- The output shaft of a worm reducer, slipped over the customer's 19 mm shaft from either side; that shaft has a 6 mm key.
- Datum: the wheel's mid-plane.
- Bronze wheel: bore 34 H7, from -12 to 12, with a keyway for a 10 x 8 x 20 round-ended key.
- Bearings 30 x 55 x 13, inner rings from 17 to 30 on both sides. On one side a loose ring, 38 outside, fills the gap from 12 to 17.
- Lip seals 30 x 47 x 7, from 34 to 41 on both sides. The case ends at 41.5.
- Load: 30 Nm both ways at 41 rpm, and 1,300 N sideways at the shaft's end.
- Quantity: 5,000 yearly.

The corners of the customer's keyway lie 12.7 mm from the axis, so the 30 mm journals keep 2.3 mm of steel over them, and 2.0 at the grinding relief. That is a reason to put the wheel's key on the opposite side, where its seat is sunk 5 mm.

C45 bar is turned and reamed, the bore keyway broached right through, and the seats ground. A 38 mm collar from -17 to -12 stops both the wheel and one bearing. The wheel slides on from the other end over the smaller journal.

The wheel seat is 34.03 for a press fit, and stops 0.2 mm short of the wheel's face so that the loose ring bears on the wheel. Seal tracks are 29.9, so bearings pass without scraping them, with tapered ends for the lips. The shaft is 85 long, 1 mm proud of the case each side.

The part in OpenSCAD (millimetres):

```openscad
// Hollow shaft.

$fn = 96;

output_bearing = [30, 55, 13];
output_shim = [45, 55, 0.5];
ring_fit = 0.01;  // interference of the inner rings (k5)
wheel_fit = 0.03;  // interference of the wheel
hole_play = 0.01;
track_under = 0.1;  // seal tracks are h11, so that the bearings pass clear
lip_lead = [1.3, 2.3];  // DIN 3760 lead-in
drum_half = 30.5;
boss_height = output_shim[2] + output_bearing[2];
bearing_y = drum_half - boss_height;
shaft_half = 42.5;
bore_d = 19;
bore_key = 6;
bore_key_top = 21.8;
wheel_seat_d = 34;
shoulder_d = 38;
output_step = drum_half + 0.5;
wheel_half = 12;
key_length = 20;
key_width = 10;
key_height = 8;
key_sunk = 5;
seat_end = wheel_half - 0.2;  // short of the wheel's face, so that the spacer bears on the wheel
relief_width = 1.5;
relief_depth = 0.3;
edge = 0.5;
eps = 0.01;

function reversed(points) = [for (i = [len(points) - 1 : -1 : 0]) points[i]];

// Direction from a seat's shoulder to its end.
function way(shoulder, end) = end > shoulder ? 1 : -1;

// Outline of the grinding relief at a seat's shoulder.
function relief(d, shoulder, end) =
    let (r = d / 2, clear = shoulder + way(shoulder, end) * relief_width)
    [[r - relief_depth, shoulder], [r - relief_depth, clear], [r, clear]];

// Outline of a ground seat, from the relief at its shoulder to the chamfer at its end.
function journal(d, shoulder, end) =
    let (r = d / 2)
    concat(relief(d, shoulder, end),
           [[r, end - way(shoulder, end) * 2 * edge], [r - edge, end]]);

// Outline of a bearing's seat that steps down to a seal's track and ends in the lead-in for its lip.
function sealed_journal(d, shoulder, step, end) =
    let (seat = (d + ring_fit) / 2, track = (d - track_under) / 2)
    concat(relief(2 * seat, shoulder, end),
           [[seat, step], [track, step],
            [track, end - way(shoulder, end) * lip_lead[1]],
            [track - lip_lead[0], end]]);

module keyway(width, reach, start, end) {
    translate([0, -width / 2, start - eps])
        cube([reach, width, end - start + 2 * eps]);
}

module key_slot() {
    translate([key_sunk - wheel_seat_d / 2 - key_height, 0, 0])
        rotate([90, 0, 90])
            linear_extrude(key_height)
                hull()
                    for (side = [-1, 1])
                        translate([0, side * (key_length - key_width) / 2])
                            circle(d = key_width);
}

r = (bore_d + hole_play) / 2;
bore = [[r + edge, shaft_half], [r, shaft_half - edge]];

difference() {
    rotate_extrude()
        polygon(concat(
            reversed(sealed_journal(output_bearing[0], -bearing_y, -output_step, -shaft_half)),
            [[shoulder_d / 2, -bearing_y], [shoulder_d / 2, -wheel_half]],
            journal(wheel_seat_d + wheel_fit, -wheel_half, seat_end),
            sealed_journal(output_bearing[0], seat_end, output_step, shaft_half),
            bore,
            [for (p = reversed(bore)) [p[0], -p[1]]]
        ));
    keyway(bore_key, bore_key_top - bore_d / 2, -shaft_half, shaft_half);
    key_slot();
}
```
